Design the shaft that joins a stepper motor to a bought worm. Positions count from the worm wheel's middle, positive toward the motor.

The worm has a 6 bore, lies from -20 to 8, and has a 2 mm cross hole at -14.5. Behind it are two bearings with 6 bore, -20 to -26 and -28 to -34, with a ring between them. An M6 lock nut, 7 high, follows and is tightened to 2 N m. It clamps worm and bearings together.

The motor's face is at 25. Its shaft is 5 in diameter with a 0.5 mm flat and reaches in to 11. A pilot, 22 in diameter, stands 2 mm out of the face, to 23. The worm wheel is 53 in diameter, and its axis passes 31 from the shaft's.

The motor gives 0.22 N m. The wheel pushes the worm along its axis with up to 184 N, either way. The drive runs in grease inside a closed housing. 200 a year.

The clamp decides the thinnest part. A nut at 2 N m pulls with about 2/(0.2 x 0.006) = 1.67 kN. The relief behind the thread is 4.5 in diameter, 15.9 mm², so it sees 105 MPa, which 303 stainless bears.

The worm slides on from the nut's end against a 9 mm shoulder at 8. Thrust toward the motor goes by that shoulder and the nut into the bearings, and thrust the other way straight into them. The seat is 5.99, a close sliding fit for worm and bearings alike. A 2 mm hole at -14.5 lines up with the worm's own for a pin, which carries the torque: 0.22/0.006 = 37 N on each side.

At the motor's end a 13 mm hub has a 5 mm socket, 12 deep, and an M3 hole for a set screw on the flat. It stops at 22, 3 mm short of the motor's face and 1 mm short of its pilot. It starts only at 13, after a 9 mm neck, so that neck and hub both pass the wheel's rim by over 1 mm. All of it is turned from one bar, 64 long, then cross-drilled and milled with two flats.

The flats are for a spanner: a shaft that is round all over gives it no hold against the nut's 2 N m. They lie on the hub, 11 across, from 13 to 20, parallel to the set screw's axis. They leave 3 mm of wall beside the socket. The nut is tightened before the motor goes on.

The model, in build123d:

```python
"""Worm shaft. Carries the worm; its socket takes the stepper's shaft. z = 0 lies opposite the wheel's middle."""

import math
from build123d import *

LEAD_IN = 0.5
WORM_BEARING = (6, 19, 6)
WORM_THREAD = (-9, 8)
WORM_NECK = 9
WORM_PIN = (2, 8)
WORM_PIN_AT = -14.5
WORM_HUB, WORM_SET_SCREW, WORM_NUT_AT = (13, 22), 17, -34
WORM_FLATS, WORM_FLATS_AT = 11, (13, 20)
ADD, CUT = Mode.ADD, Mode.SUBTRACT
UPRIGHT = (Align.CENTER, Align.CENTER, Align.MIN)
PX = (1, 0, 0)
PY = (0, 1, 0)


def facing(normal, points):
    """Places at the points, with their z along the normal."""
    return [Plane(p, x_dir=PY if normal[0] else PX, z_dir=normal).location for p in points]


def disc(d, z0, z1, mode=ADD):
    with Locations((0, 0, z0)):
        Cylinder(d / 2, z1 - z0, align=UPRIGHT, mode=mode)


def bore(d, z0, z1):
    disc(d, z0, z1, CUT)


def block(x0, x1, y0, y1, z0, z1, mode=ADD):
    with Locations((x0, y0, z0)):
        Box(x1 - x0, y1 - y0, z1 - z0, align=Align.MIN, mode=mode)


def holes(places, d, depth):
    with Locations(*places):
        bore(d, -depth, 0)


def lead_in(piece, *rims, size=LEAD_IN):
    """Chamfers the round edges about z that are given as (diameter, z)."""
    def wanted(edge):
        centre = edge.arc_center
        return math.hypot(centre.X, centre.Y) < 0.01 and any(abs(2 * edge.radius - d) + abs(centre.Z - z) < 0.01 for d, z in rims)
    chamfer([edge for edge in piece.edges().filter_by(GeomType.CIRCLE) if wanted(edge)], size)


d, shoulder, (hub0, hub1), end = WORM_BEARING[0], WORM_THREAD[1], WORM_HUB, WORM_NUT_AT - 8
with BuildPart() as shaft:
    disc(d, end, WORM_NUT_AT - 0.5)  # M6
    disc(4.5, WORM_NUT_AT - 0.5, WORM_NUT_AT + 1.5)
    disc(d - 0.01, WORM_NUT_AT + 1.5, shoulder)
    disc(WORM_NECK, shoulder, hub0)
    disc(13, hub0, hub1)
    bore(5, 10, hub1)
    lead_in(shaft, (13, hub1), (d, end))
    holes(facing(PY, [(0, 6.5, WORM_SET_SCREW)]), 3, 6.5)
    holes(facing(PY, [(0, d / 2, WORM_PIN_AT)]), WORM_PIN[0], d)
    with PolarLocations(WORM_FLATS / 2, 2):  # a spanner holds the shaft here while its nut is tightened
        block(0, 2, -6.5, 6.5, *WORM_FLATS_AT, CUT)

result = shaft.part
```
